- Carries two cable clips on the side of a robot's turret, where the bundles leave for the moving arm.
- Datum: the front one of two cast bosses; x rearward, y up.
- Bosses: M6 threads, 14 deep, at (0, 0) and (50, 0), with flat faces in one plane.
- Harness, 23 mm thick: its clip's M6 screw stands at (67, 72).
- Welding bundle, 22 mm thick, about 1 kg/m: its clip stands at (−25, 50) on a 30 mm post with an M6 stud, so the bundle runs 44 mm off the plate.
- Both bundles flex here at every move of the arm; allow 50 N on each, in any direction.
- A fitter has one hand on the bundle while he closes its clip, and can't hold a nut behind the plate.
- Spatter.
- 1,500 a year.

Two fixed bosses have to carry two clips that stand elsewhere in the same plane. A flat plate bridges them: laser-cut S235, with the clip threads drilled and tapped, then powder coated with those threads plugged.

With no hand free for nuts, the plate holds the threads itself. At 6 mm thick it gives an M6 six full turns. Two plain 6.6 mm holes take the screws into the bosses.

The thickness is ample for the load. A pull square to the plate at the harness clip, 72 mm above the bosses, gives 50 × 72 = 3,600 N mm. The welding bundle, 50 mm above the bosses and 47 from the middle of the plate's thickness, adds up to 50 × √(50² + 47²) = 3,430 N mm. In a strip 50 wide and 6 thick, both together make 7,030 / (50 × 6² / 6) = 23 MPa, a tenth of S235's yield strength.

The outline runs from 14 mm below the bosses to 85 above, which leaves 10 mm of metal over the harness clip's thread. The lower front corner is cut off at a slant, and all corners have an 8 mm radius.

The part in FreeCAD (millimetres):

```python
"""Turret clip plate. The datum, the front boss, is at (-75, 250) here, and the face at z = 6 lies on the bosses."""

import FreeCAD as App
import Part
from FreeCAD import Vector

CLEARANCE = {3: 3.4, 4: 4.5, 5: 5.5, 6: 6.6, 8: 9, 10: 11, 12: 13.5, 16: 18}

TURRET_CLIP_BOSSES = [(-75, 250), (-25, 250)]
CLIP_PLATE_T = 6
TURRET_CLIP_PLATE = [(-125, 290), (-88, 236), (-10, 236), (6, 335), (-125, 335)]
TURRET_CLIPS = [(-8, 322), (-100, 300)]  # harness, welding bundle
TURRET_PLATE_THREADS = 6  # M6, through the plate


def outline(corner_points):
    corners = [Vector(x, y, 0) for x, y in corner_points]
    return Part.Face(Part.makePolygon(corners + corners[:1]))


def pierce(spots, d):
    """Round holes through the plate."""
    return [Part.makeCylinder(d / 2, CLIP_PLATE_T + 2, Vector(x, y, -1)) for x, y in spots]


plate = outline(TURRET_CLIP_PLATE).extrude(Vector(0, 0, CLIP_PLATE_T))
upright = [e for e in plate.Edges if e.BoundBox.ZLength > CLIP_PLATE_T / 2]
plate = plate.makeFillet(8, upright)
plate = plate.cut(pierce(TURRET_CLIP_BOSSES, CLEARANCE[6]) + pierce(TURRET_CLIPS, TURRET_PLATE_THREADS))

result = plate
Part.show(result)
```
